Please design the sun gear of a robot joint's last planetary stage. It also has to carry the stage before it. Heights are z from the joint's mounting face, positive toward the output.

Four planets of 30 teeth, module 0.8, 20°, run round it at a centre distance of 21.6 mm, from z −28.6 to −14.6. A ball bearing, 12 × 21 × 5, at −12.5 to −7.5 locates it axially, in a wall that starts at −14 with a 19 mm hole; a part ahead ends at −4.5. At the rear a carrier plate, 3 mm thick, from −33.2 to −36.2, must be fixed to it without play.

A 7 mm tube passes through at another speed. The previous sun, 13 mm over its tips, ends at −36.5 and turns five times as fast; keep clear of it.

It transmits 28 Nm at peak and runs at 540 rpm in grease. Yearly need: 5,000.

A centre distance of 21.6 mm at module 0.8 leaves 24 teeth for the sun. Each of its four meshes takes 28/(4 × 0.0096) = 730 N; over 14 mm that is about 190 MPa at the root. Case-hardened 16MnCr5 suits this, with a case of only 0.18 mm, so that the small teeth keep a tough core.

The teeth run on to the rear, cut down to 19.8 mm, and become the spline for the carrier plate. One hobbing pass makes both, and a slight press fit removes the play. With all 24 teeth sharing, the spline sees about 57 MPa.

In front, a ground 12 mm journal takes the bearing between a 14.5 mm shoulder and a circlip. The 8 mm bore clears the tube by 0.5 mm all round. A counterbore, 14 mm wide and 1 mm deep, leaves 1.3 mm along the axis to the faster sun.

The part in CadQuery (millimetres):

```python
"""Second sun. Its teeth run on, cut down, as the spline that carries the first carrier."""

import math
import cadquery as cq

EDGE = 0.3
PRESSURE_ANGLE = 20
BACKLASH = 0.02
MODULE_2 = 0.8
SUN_2 = 24
PRESS = 0.03
SUN_BEARING, SUN_BEARING_Z = (12, 21, 5), -12.5
SUN_2_NOSE_Z = -5.2
SUN_2_FRONT_Z = -14.3
SUN_2_BORE = 8
SPLINE_D = 19.8
SUN_ROOM_D, SUN_ROOM = 14, 1  # in the second sun's end, clear of the first sun
CIRCLIP_D, CIRCLIP_T = 11.5, 1  # DIN 471 for a 12 shaft
CARRIER_1_Z = -33.2
PLATE_1_T = 3
STAGE_1_Z = CARRIER_1_Z - PLATE_1_T


def polar(radius, angle):
    return radius * math.cos(math.radians(angle)), radius * math.sin(math.radians(angle))


def broken(corners):
    """The (diameter, z) points of a turned section; a third number on a corner is its chamfer."""
    points = []
    for before, corner, after in zip(corners[-1:] + corners[:-1], corners, corners[1:] + corners[:1]):
        d, z, *size = corner
        for other in (before, after) if size else ():
            share = size[0] / math.hypot((other[0] - d) / 2, other[1] - z)
            points.append((d + (other[0] - d) * share, z + (other[1] - z) * share))
        if not size:
            points.append((d, z))
    return points


def section(corners):
    """The half section of a turned piece, to be revolved about z."""
    return cq.Workplane("XZ").polyline([(d / 2, z) for d, z in broken(corners)]).close()


def flank(module, teeth, thickness, inner, outer, steps=4):
    """(radius, half angle) along one involute flank of a tooth that is so thick on its pitch circle."""
    pitch_r = module * teeth / 2
    base_r = pitch_r * math.cos(math.radians(PRESSURE_ANGLE))

    def involute(r):
        angle = math.acos(base_r / r)
        return math.tan(angle) - angle

    radii = [inner + (outer - inner) * (k / steps) ** 1.5 for k in range(steps + 1)]
    return [(r, math.degrees(thickness / 2 / pitch_r + involute(pitch_r) - involute(r))) for r in radii]


def toothed(plane, module, teeth, thickness, inner, outer, root):
    """Draws a wheel's outline, with a tooth on the x axis: involute flanks between two radii, a round root below them and a round crown above."""
    side = flank(module, teeth, thickness, inner, outer)
    foot, tip = side[0], side[-1]
    pitch = 360 / teeth
    outline = plane
    for k in range(teeth):
        middle = k * pitch
        outline = (
            outline
            .spline([polar(r, middle - a) for r, a in side])
            .threePointArc(polar(outer, middle), polar(outer, middle + tip[1]))
            .spline([polar(r, middle + a) for r, a in reversed(side)])
            .threePointArc(polar(root, middle + pitch / 2), polar(inner, middle + pitch - foot[1]))
        )
    return outline.close()


def tooth_gaps(module, teeth, length):
    """What the hob takes from a sun or planet."""
    form_r = module * math.hypot(teeth / 2 - 1, 1 / math.tan(math.radians(PRESSURE_ANGLE)))
    blank = cq.Workplane("XY").circle(module * (teeth / 2 + 2))
    return toothed(
        blank, module, teeth, math.pi * module / 2 - BACKLASH,
        form_r, module * (teeth / 2 + 1.1), module * (teeth / 2 - 1.25),
    ).extrude(length)


def tip_d(module, teeth):
    return module * (teeth + 2)


SUN_BEARING_FRONT_Z = SUN_BEARING_Z + SUN_BEARING[2]
SECOND_SUN = [
    (SUN_2_BORE, SUN_2_NOSE_Z, 0.2), (SUN_BEARING[0], SUN_2_NOSE_Z, EDGE),
    (SUN_BEARING[0], SUN_BEARING_FRONT_Z + CIRCLIP_T + 0.1), (CIRCLIP_D, SUN_BEARING_FRONT_Z + CIRCLIP_T + 0.1),
    (CIRCLIP_D, SUN_BEARING_FRONT_Z), (SUN_BEARING[0], SUN_BEARING_FRONT_Z), (SUN_BEARING[0], SUN_BEARING_Z),
    (SUN_BEARING[0] + 2.5, SUN_BEARING_Z), (SUN_BEARING[0] + 2.5, SUN_2_FRONT_Z, 0.6), (tip_d(MODULE_2, SUN_2), SUN_2_FRONT_Z, 0.4),
    (tip_d(MODULE_2, SUN_2), CARRIER_1_Z), (SPLINE_D + PRESS, CARRIER_1_Z), (SPLINE_D + PRESS, STAGE_1_Z, EDGE),
    (SUN_ROOM_D, STAGE_1_Z), (SUN_ROOM_D, STAGE_1_Z + SUN_ROOM), (SUN_2_BORE, STAGE_1_Z + SUN_ROOM, 0.2)]

gaps = tooth_gaps(MODULE_2, SUN_2, SUN_2_FRONT_Z - STAGE_1_Z).translate((0, 0, STAGE_1_Z))

result = section(SECOND_SUN).revolve(360, (0, 0, 0), (0, 1, 0)).cut(gaps)
```
